One shaft drives both arms of a boxing toy at 57 rpm, through a slipping clutch. Positions are from the frame's middle plane; left is positive.

- Bearings: 3.1 mm bores, from 9.75 to 11.15 on each side.
- Washers: 3.2 mm bore, 0.5 mm thick, one between each bearing and its crank; they leave 0.15 mm of end float on each side.
- Cranks: 1.2 mm sheet, inner faces at 11.8 on each side. They are opposed, must keep their timing, and go on after the frame has closed. A held arm can pull one with 165 N, at 15.6.
- Clutch wheel: 0.6 mm thick, 3.06 mm bore, free to slip, with its left face at 6.2. A spring, 6 mm across and 11.5 mm long as fitted, presses it to the left with 100 N.
- Spring collar: 3 mm long, 3.03 mm bore, behind the spring; turns with the shaft.
- Slip torque: 75 mN·m, half of it through the collar.
- A neighbouring gear comes within 2.15 mm of the axis, from 8.7 to 9.3.

Quantity: 50,000 a year.

The clutch wheel needs a face to slip on, and the cranks need seats that cannot turn. Cold heading forms both on a plain wire, so the shaft is headed from C10C.

The body is 3 mm thick, which runs in the bearings and passes the neighbouring gear with 0.65 mm to spare. A flange, 7 mm across and 1.4 mm thick, starts at 6.2 and ends 1.1 mm short of that gear. Wheel, spring and collar all slide on from the right end.

Each end is a 2.1 mm square with its corners rounded to 2.85 mm, to pass through the bearings. The squares set the cranks' timing, and their ends are riveted over. A held arm's pull bends a square to about 165 x 3.8/1.54 = 410 MPa, which is to be tested.

Two opposite flats, 0.3 mm deep and 2 mm long, lie under the middle of the collar. Crimped into them, it holds against spring and torque.

The part in OpenSCAD (millimetres):

```openscad
// Crankshaft.

$fn = 96;
eps = 0.01;

PLATE = 0.8;  // frame sheet
EYELET_LIP = 0.3;
FLOAT = 0.15;  // end float at each side of a shaft
FRAME_IN = 10.05;
FRAME_OUT = FRAME_IN + PLATE;
WHEEL_T = 0.6;
COLLAR_L = 3;
CRANKSHAFT_D = 3;
// the cranks are riveted on squares, which time them
SQUARE = 2.1;
SQUARE_CORNERS = 2.85;
SQUARE_HEAD = 3.4;
SQUARE_HEAD_H = 0.3;
CLUTCH_FACE = 6.2;
CLUTCH_FLANGE = 7;
CLUTCH_FLANGE_L = 1.4;
CLUTCH_L = 11.5;
CLUTCH_FLAT = 0.3;
CLUTCH_FLAT_L = 2;
WASHER_T = 0.5;
LINK_T = 1.2;
HUB_X = FRAME_OUT + EYELET_LIP + FLOAT;
CRANK_BACK = HUB_X + WASHER_T;
CRANK_FACE = CRANK_BACK + LINK_T;

CLUTCH_SEAT = CLUTCH_FACE - WHEEL_T - CLUTCH_L;  // the spring's far end, on its collar

// Between the cranks; z runs to the left from the frame's middle plane. The clutch wheel is pressed on the flange by a coil spring: 100 N on two faces of mean radius 2.5, greased, slip at 75 mN m.
// The collar behind the spring turns with the shaft, and is crimped at a set distance from the flange.
module crankshaft_profile() {
    r = CRANKSHAFT_D / 2;
    polygon([
        [0, -CRANK_BACK],
        [r, -CRANK_BACK],
        [r, CLUTCH_FACE],
        [CLUTCH_FLANGE / 2, CLUTCH_FACE],
        [CLUTCH_FLANGE / 2, CLUTCH_FACE + CLUTCH_FLANGE_L],
        [r, CLUTCH_FACE + CLUTCH_FLANGE_L],
        [r, CRANK_BACK],
        [0, CRANK_BACK]
    ]);
}

// What is ground away under the middle of the clutch collar, toward +y and toward -y.
module clutch_flats() {
    middle = CLUTCH_SEAT - COLLAR_L / 2;
    r = CRANKSHAFT_D / 2;
    for (a = [0, 180])
        rotate([0, 0, a])
            translate([-r, r - CLUTCH_FLAT, middle - CLUTCH_FLAT_L / 2])
                cube([CRANKSHAFT_D, CRANKSHAFT_D, CLUTCH_FLAT_L]);
}

module squares() {
    linear_extrude(2 * (CRANK_FACE + eps), center = true)
        intersection() {
            square(SQUARE, center = true);
            circle(d = SQUARE_CORNERS);
        }
}

difference() {
    union() {
        squares();
        rotate_extrude() crankshaft_profile();
    }
    clutch_flats();
}

for (s = [-1, 1])
    translate([0, 0, s * (CRANK_FACE + SQUARE_HEAD_H / 2)])
        cylinder(d = SQUARE_HEAD, h = SQUARE_HEAD_H, center = true);
```
